The deck of the robot carries the arm's turret and is 12 mm thick, of aluminium 6061. Alone it would flex. Design a stiffener to go beneath it; each deck has four, 80 a year.

Origin: turret axis, x rearward, y right. The deck is held at four points, x −133 and 227, y ±196. Two stiffeners run across, centred at x −129 and 221. Two run lengthwise between them at y ±103. One shape should serve all four places.

Room: the hull is 350 mm wide inside, and 60 mm is free below the deck. The heads of the turret's screws reach out to a radius of 92 mm. M5 screws with heads 8.5 mm wide also enter the deck from below, at x −143, y ±147 and at x 234, y ±90. The arm's moment is 1,500 N m at work and 3,200 N m in a rare blow, entering at the turret axis. As the turret turns, it can come from any side.

All four places can share one plain bar if its length suits both directions. The cross bars stand 350 mm apart between centres. With a thickness of 12 mm, 338 mm remain for the lengthwise ones. The same 338 mm laid across leaves 6 mm to each hull wall.

Two lengthwise bars carry most of the moment. In a blow along the robot, 3,200 × 227 / 360 = 2,020 N m acts at the turret, so 1,010 N m on each. A blow from the side pushes one bar down and pulls the other up with 3,200 / 0.206 = 15,500 N, which bends each with 15,500 × 0.133 × 0.227 / 0.360 = 1,300 N m. In a slanting blow both act together, at worst with √(1,010² + 1,300²) = 1,650 N m. A bar 45 mm high, together with a 100 mm strip of deck, has a section modulus of about 9,700 mm³ at its lower edge, which gives 170 MPa. 6061-T6 yields at 240 MPa. That edge lies away from the weld along the deck.

At 12 mm thick, the bars also stay 5 mm clear of the turret's screw heads. They are laser-cut from 6061 plate, the deck's own alloy, and welded to it. The outer faces of the cross bars pass the M5 screw heads at 3.8 mm in front and 2.8 mm behind, so the weld on those faces is left out for 10 mm to each side of these screws.

The model, in build123d:

```python
"""Deck rib. The origin is the middle of its top face, which meets the deck's underside; its length runs along x, and the cross bars are turned by 90 degrees."""

import functools
import math
from build123d import *

def both(size, about=0):
    return (about - size, about + size)


DECK_RIB = (338, 12, 45)
WAY = {"X": Vector(1, 0, 0), "Y": Vector(0, 1, 0), "Z": Vector(0, 0, 1)}


def across(axis, at):
    return {"X": Plane.YZ.offset(at), "Y": Plane.XZ.offset(-at), "Z": Plane.XY.offset(at)}[axis]


def rounded(sketch, corners):
    """The sketch with the corner nearest each (u, v) rounded to r."""
    face = sketch.face()
    for u, v, r in corners:
        face = face.fillet_2d(r, [min(face.vertices(), key=lambda p: math.hypot(p.X - u, p.Y - v))])
    return Sketch([face])


def outline(points):
    """A polygon; a third number rounds that corner."""
    flat = [tuple(p[:2]) for p in points]
    if sum(a[0] * b[1] - a[1] * b[0] for a, b in zip(flat, flat[1:] + flat[:1])) < 0:
        flat.reverse()
    with BuildSketch() as sketch:
        Polygon(*flat, align=None)
    return rounded(sketch.sketch, [p for p in points if len(p) > 2 and p[2]])


def rect(u0, u1, v0, v1, r=0):
    return outline([(u0, v0, r), (u1, v0, r), (u1, v1, r), (u0, v1, r)])


def pad(axis, sketch, a, b, mode=Mode.ADD):
    extrude(across(axis, min(a, b)) * Sketch(sketch.faces()), amount=abs(b - a), dir=WAY[axis], mode=mode)


@functools.cache
def make_deck_rib():
    with BuildPart() as part:
        long, thick, high = DECK_RIB
        pad("Y", rect(*both(long / 2), -high, 0), *both(thick / 2))
    return part.part


result = make_deck_rib()
```
